- 20,000 a year of an open carrier for 25 silicon wafers, 200 x 0.725 mm, 1.33 kg together. They stand on edge in a box, and lie level when the carrier stands on its end on a tool.
- Datum: centre of the box floor, z 0; y along the wafer row, mm.
- Slots: pitch 6.35, first 25.4 from the tool-end face at y −101.5; bottoms 201 to 203.5 apart, 1.5 to 1.9 wide at the seats, flaring to the mouth. Wafer centres z 112.
- Tool nest: takes the side walls' ends and a crossbar at z 112; overall length 203.
- Box floor: side stops x ±66.5, end stops y ±103 at x ±69; play 1 to 3.
- Lid ribs: z 221.5, x ±112.5, 100 long; they hold the carrier down. Two more, z 212, x ±25, 170 long at the foot and 185.5 at z 220, reach into the mouth over the wafers.
- Mouth lines up with an identical carrier's for transfer.
- Lifted by gloved hands; washed at 50 °C, dried at 60 °C.

Of this piece, only the slots may touch the wafers, so they set the shape. Each wafer rests on two 45 degree slopes, touching at x ±71; the drains start at 76, clear of the contact. Teeth 8 mm deep still overlap a wafer by 4.7 mm at the 203.3 mm mouth when it lies against the other side.

Unfilled PP suits the washing and moulds against a polished, slotted core. The tooth flank that becomes the shelf on a tool is parallel to the end face along z and slopes 7.8 degrees from root to tip, so a wafer lies level on its edges; the other flank takes the draft, and the piece leans 0.5 degrees in the mould. The pitch leaves tooth roots 4.8 mm thick, so sink needs watching.

The end walls are set back, which leaves the side walls and a 2.5 mm crossbar proud for the nest. Rails 129.3 mm apart outside at the foot give 1.8 mm of play a side, and toes widen their ends to meet the end stops. The 4 mm top flanges, 235 mm across, give a handhold and sit 1.5 mm under the lid ribs. Two 4 mm pins and two 4.5 mm holes align a second carrier.

The model, in FreeCAD:

```python
"""Cassette."""

import FreeCAD as App
import Part
from FreeCAD import Vector
from math import radians, sin, sqrt, tan

DRAFT = 2.5
RIB_DRAFT = 0.6
SHUT_OFF_DRAFT = 3
CORNER_R = 12
ROOT_R = 2
WAFER_D = 200
SLOTS, SLOT_PITCH, FIRST_SLOT, SLOT_W = 25, 6.35, 25.4, 1.55
SLOT_SPAN, MOUTH_SPAN = 201.1, 203.3  # between the slot bottoms, at the shoulder and at the top
SHOULDER_Z, SHOULDER_ANGLE = 100, 12  # under the shoulder the sides turn in with the wafer
CASSETTE_W, CASSETTE_L, CASSETTE_H = 235, 203, 220
WAFER_Z, RAIL_SPAN, TOE_W = 112, 124, 14
TOOTH_H, TOOTH_TIP, TOOTH_DRAFT = 8, 2.6, 0.5
CASSETTE_WALL, CASSETTE_FLANGE, END_RECESS, END_DRAFT = 3, 4, 8, 1.5
BAR_T, WEB_H, PICKUP_Z = 2.5, 25, 204
OPENING_W, ARCH_W, OPENING_SPLAY = 160, 96, 6
DRAIN_SPAN, DRAIN_W = 166, 14
PIN_D, PIN_H, PIN_HOLE_D, PINS = 4, 3, 4.5, (225, 170)
SEAT = WAFER_Z - WAFER_D / sqrt(2)  # the wafers rest on the slopes z = SEAT + |x|
RAIL_H = SEAT + RAIL_SPAN / 2
SLOT_YS = [FIRST_SLOT - CASSETTE_L / 2 + k * SLOT_PITCH for k in range(SLOTS)]
STACK_Y = SLOT_YS[SLOTS // 2]


def lean(height, angle=DRAFT):
    return height * tan(radians(angle))


def both_sides(line):
    return [*line, *[(-x, z) for x, z in reversed(line)]]


def section(points, y, radii=None):
    """The closed wire through (x, z) corners at y, each rounded by its radius."""
    corners = [Vector(x, y, z) for x, z in points]
    radii = radii or [0] * len(corners)
    starts, ends, arcs = [], [], []
    for i, corner in enumerate(corners):
        if not radii[i]:
            starts.append(corner)
            ends.append(corner)
            arcs.append(None)
            continue
        back = (corners[i - 1] - corner).normalize()
        ahead = (corners[(i + 1) % len(corners)] - corner).normalize()
        half = back.getAngle(ahead) / 2
        reach = radii[i] / tan(half)
        middle = corner + (back + ahead).normalize() * (radii[i] / sin(half) - radii[i])
        starts.append(corner + back * reach)
        ends.append(corner + ahead * reach)
        arcs.append(Part.Arc(starts[i], middle, ends[i]).toShape())
    edges = []
    for i, arc in enumerate(arcs):
        if arc:
            edges.append(arc)
        edges.append(Part.LineSegment(ends[i], starts[(i + 1) % len(starts)]).toShape())
    return Part.Wire(edges)


def inset(points, distance):
    """The corners of a counterclockwise polygon with all its sides moved in."""
    moved = []
    for i, (x, z) in enumerate(points):
        before, after = points[i - 1], points[(i + 1) % len(points)]
        n1 = Vector(before[1] - z, x - before[0], 0).normalize()
        n2 = Vector(z - after[1], after[0] - x, 0).normalize()
        step = (n1 + n2) * (distance / (1 + n1.dot(n2)))
        moved.append((x + step.x, z + step.y))
    return moved


def slot_line():
    """The (x, z) line of the slot bottoms: from the rail up the 45 degree seat, over knee and shoulder to the mouth."""
    knee_z = (SEAT + SLOT_SPAN / 2 - lean(SHOULDER_Z, SHOULDER_ANGLE)) / (1 - lean(1, SHOULDER_ANGLE))
    return [(RAIL_SPAN / 2, RAIL_H), (knee_z - SEAT, knee_z), (SLOT_SPAN / 2, SHOULDER_Z), (MOUTH_SPAN / 2, CASSETTE_H)]


def tooth_section(x, z):
    """A tooth's (x, y) corners at a point of the slot line. Its rear flank, the wafer's shelf when the cassette stands on end,
    is parallel to the H-bar face along z and slopes from root to tip; the front flank takes the draft of both, and the mould draws midway between them."""
    # The slot bottoms have the standard's width round the seated wafer, and widen from there to the mouth
    root, tip = (SLOT_PITCH - SLOT_W) / 2, TOOTH_TIP / 2
    rear = max(x - SLOT_SPAN / 2, 0) * (root - tip) / TOOTH_H
    front = lean(max(z - SHOULDER_Z, 0), 2 * TOOTH_DRAFT) - rear
    return [(x, front - root), (x, rear + root), (x - TOOTH_H, rear + tip), (x - TOOTH_H, front - tip)]


def between_ends(inset=0):
    """All that lies between the end walls' outer faces or, with inset, their inner ones."""
    end_y = CASSETTE_L / 2 - END_RECESS - inset
    points = both_sides([(end_y + lean(z - CASSETTE_H, END_DRAFT), z) for z in (0, CASSETTE_H + WEB_H)])
    wire = Part.makePolygon([Vector(-CASSETTE_W, y, z) for y, z in points + points[:1]])
    return Part.Face(wire).extrude(Vector(2 * CASSETTE_W, 0, 0))


def cassette_room():
    """The room between the slot bottoms and the end walls."""
    room = Part.Face(section(both_sides(slot_line()), -CASSETTE_L)).extrude(Vector(0, 2 * CASSETTE_L, 0))
    return room.common(between_ends(CASSETTE_WALL))


def end_cut(line, side, angle, radius=0):
    """A drafted cut from one end of the cassette inwards."""
    depth = 2 * END_RECESS
    points, slim = both_sides(line), lean(depth, angle)
    outer_radii = [radius] * len(points)
    inner_radii = [radius - slim if radius else 0] * len(points)
    return Part.makeLoft([
        section(points, side * CASSETTE_L / 2, outer_radii),
        section(inset(points, slim), side * (CASSETTE_L / 2 - depth), inner_radii)], True, True)


def end_openings():
    """Each end wall is set back, so that the side walls' ends and a crossbar stand proud: in front they are the H-bar
    that a tool's nest takes (SEMI E1), and at the rear the bar is a pickup flange. Under it is an arch, over it an opening."""
    top_z = CASSETTE_H + WEB_H
    arch = [(ARCH_W / 2 + OPENING_SPLAY, 0), (ARCH_W / 2, WAFER_Z - WEB_H / 2)]
    rail, knee, shoulder, mouth = slot_line()
    slope = (mouth[0] - shoulder[0]) / (mouth[1] - shoulder[1])
    openings = []
    for side, bar_z, web in ((-1, WAFER_Z, WEB_H / 2), (1, PICKUP_Z, CASSETTE_FLANGE)):
        under, over = [(shoulder[0] + (z - SHOULDER_Z) * slope, z) for z in (bar_z - BAR_T / 2, bar_z + BAR_T / 2)]
        for recess in (
            [(RAIL_SPAN / 2 - OPENING_SPLAY, 0), rail, knee, shoulder, under],
            [over, mouth, (MOUTH_SPAN / 2 - OPENING_SPLAY, top_z)],
        ):
            openings.append(end_cut(recess, side, END_DRAFT).cut(between_ends()))
        for line in (arch, [(OPENING_W / 2, bar_z + web), (OPENING_W / 2 + OPENING_SPLAY, top_z)]):
            openings.append(end_cut(line, side, DRAFT, CORNER_R))
    return openings


(rail_x, _), (knee_x, knee_z), (shoulder_x, _), (top_x, _) = slot_line()
sections = []
for x, z in slot_line():
    points = tooth_section(x, z)
    sections.append(Part.makePolygon([Vector(px, py, z) for px, py in points + points[:1]]))
tooth = Part.makeLoft(sections, True, True)
teeth = [tooth, tooth.mirror(Vector(0, 0, 0), Vector(1, 0, 0))]

inner, outer, toe_z = rail_x + CASSETTE_WALL / 2, rail_x + TOE_W, RAIL_H + TOE_W - CASSETTE_WALL / 2
end_y, back_y, slim = CASSETTE_L / 2, CASSETTE_L / 2 - CASSETTE_WALL, lean(toe_z, END_DRAFT)
toe = Part.Face(section([(inner, 0), (outer - slim, 0), (outer, toe_z), (inner, RAIL_H)], 0))
toe = toe.extrude(Vector(0, CASSETTE_L, 0))
points = [(back_y + slim, 0), (end_y, 0), (end_y, toe_z), (back_y, toe_z), (back_y + slim, 0)]
toe_side = Part.Face(Part.makePolygon([Vector(0, y, z) for y, z in points]))
toe = toe.common(toe_side.extrude(Vector(CASSETTE_W, 0, 0)))
toes = [toe, toe.mirror(Vector(0, 0, 0), Vector(1, 0, 0))]
toes += [t.mirror(Vector(0, 0, 0), Vector(0, 1, 0)) for t in toes]

# Rails, side walls, top flanges and end walls
wall, flange_z = CASSETTE_WALL, CASSETTE_H - CASSETTE_FLANGE
taper, drop = lean(RAIL_H, RIB_DRAFT), lean(wall, 45 / 2)
outline = both_sides([
    (rail_x, RAIL_H), (rail_x + taper, 0), (rail_x + wall - taper, 0), (rail_x + wall, RAIL_H - drop),
    (knee_x + wall, knee_z - drop), (shoulder_x + wall, SHOULDER_Z), (top_x + wall, flange_z),
    (CASSETTE_W / 2 - lean(CASSETTE_FLANGE, RIB_DRAFT), flange_z), (CASSETTE_W / 2, CASSETTE_H)])
radii = [0, 0, 0, ROOT_R, ROOT_R, 0, ROOT_R, 0, 0]
cassette = Part.Face(section(outline, -CASSETTE_L / 2, radii + radii[::-1])).extrude(Vector(0, CASSETTE_L, 0))
cassette = cassette.cut([cassette_room(), *end_openings()]).removeSplitter()

# Toes across the rails' ends brace them, and meet the box's end ribs whatever the side play
cassette = cassette.multiFuse(toes).removeSplitter()

# Drains in the slopes, bridged by the teeth
drains = []
for x in (-DRAIN_SPAN / 2, DRAIN_SPAN / 2):
    sections = []
    for z in (RAIL_H, knee_z):
        slim = lean(z - RAIL_H, SHUT_OFF_DRAFT)
        dx, dy = DRAIN_W / 2 - slim, SLOTS * SLOT_PITCH / 2 - slim
        sections.append(Part.makePolygon([
            Vector(x - dx, STACK_Y - dy, z), Vector(x + dx, STACK_Y - dy, z),
            Vector(x + dx, STACK_Y + dy, z), Vector(x - dx, STACK_Y + dy, z),
            Vector(x - dx, STACK_Y - dy, z)]))
    drains.append(Part.makeLoft(sections, True, True))
cassette = cassette.cut(drains)
cassette = cassette.multiFuse([
    t.translated(Vector(0, STACK_Y + (k - SLOTS / 2) * SLOT_PITCH, 0)) for k in range(SLOTS + 1) for t in teeth])
cassette = cassette.removeSplitter()

# Two pins and two holes mate with a second cassette for transfer
pins, holes = [], []
for y in (-PINS[1] / 2, PINS[1] / 2):
    pins.append(Part.makeCone(PIN_D / 2, PIN_D / 2 - lean(PIN_H), PIN_H, Vector(PINS[0] / 2, y, CASSETTE_H)))
    holes.append(Part.makeCone(
        PIN_HOLE_D / 2 + lean(CASSETTE_FLANGE), PIN_HOLE_D / 2, CASSETTE_FLANGE, Vector(-PINS[0] / 2, y, flange_z)))
cassette = cassette.multiFuse(pins).cut(holes).removeSplitter()

result = cassette
Part.show(result)
```
